- Seals both ends of a robot's connector box: one against the stand, one under the socket plate. Two per robot, 2,000 a year.
- Datum: the box's mid-plane and table level.
- Stand end: wall from 64 to 72 mm either side of the middle, and from z = 4 to 188 outside, 12 to 180 inside. M5 screws at (±58, 40) and (±58, 156). The stand's face has a cable window, 38 mm to either side of the middle and from z = 10 to 62.
- Plate end: wall from 65.5 to 70.5 mm either side, and from z = 5.5 to 186.5 outside. M4 screws at (±62, 14), (±62, 96) and (±62, 178).
- All faces are machined flat. Each joint leaves 0.4 mm.
- Dust, splashes and some oil.

The two joints differ in screws and slightly in size, but one shape can serve both, and then a single steel-rule die makes all 2,000.

I take the smaller outline, 141 x 181 mm, and punch both screw patterns into it. The opening is 128 x 168 mm, which leaves a band 6.5 mm wide. All of it lies on the box's wall at the stand end, and 5 mm of it at the plate end. Along the bottom, the stand's cable window takes the inner 2 mm of the band's seat, so 4.5 mm seals there, the narrowest place of the two joints. Round each screw the rubber widens to a 7 mm radius, so the holes do not tear out. Every hole lies toward the inside, with at least 6 mm of rubber between it and the outer edge. The holes that a joint does not use therefore take no more than 0.25 mm from the sealing band.

The faces are machined, so thin sheet is enough: 0.5 mm of NBR, squeezed to 0.4. NBR also stands the oil.

The part in CadQuery (millimetres):

```python
"""Box gasket."""

import cadquery as cq

FLAT_T = 0.5
CLEARANCE = {2.5: 2.9, 3: 3.4, 4: 4.5, 5: 5.5, 6: 6.6, 10: 11}
HUMP_Y = 72
HUMP_H = 188
BOX_WALL = 7
BOX_SCREWS = [(s * 58, z) for s in (1, -1) for z in (40, 156)]
PANEL_SCREWS = [(s * 62, z) for s in (1, -1) for z in (14, 96, 178)]


def panel_outline(thickness, inset=0):
    y0, y1 = 5.5 + inset, HUMP_H - 1.5 - inset
    return (
        cq.Workplane("XY")
        .moveTo(0, (y0 + y1) / 2)
        .rect(2 * (HUMP_Y - 1.5 - inset), y1 - y0)
        .extrude(thickness)
        .edges("|Z")
        .fillet(8.5 - inset)
    )


thickness = FLAT_T
land = 7

ring = (
    panel_outline(thickness)
    .cut(panel_outline(thickness, BOX_WALL - 0.5))
    .union(
        cq.Workplane("XY")
        .pushPoints(PANEL_SCREWS + BOX_SCREWS)
        .circle(land)
        .extrude(thickness)
    )
)

screws = {4: PANEL_SCREWS, 5: BOX_SCREWS}
for m, places in screws.items():
    ring = ring.cut(
        cq.Workplane("XY")
        .pushPoints(places)
        .circle(CLEARANCE[m] / 2)
        .extrude(thickness)
    )

result = ring
```
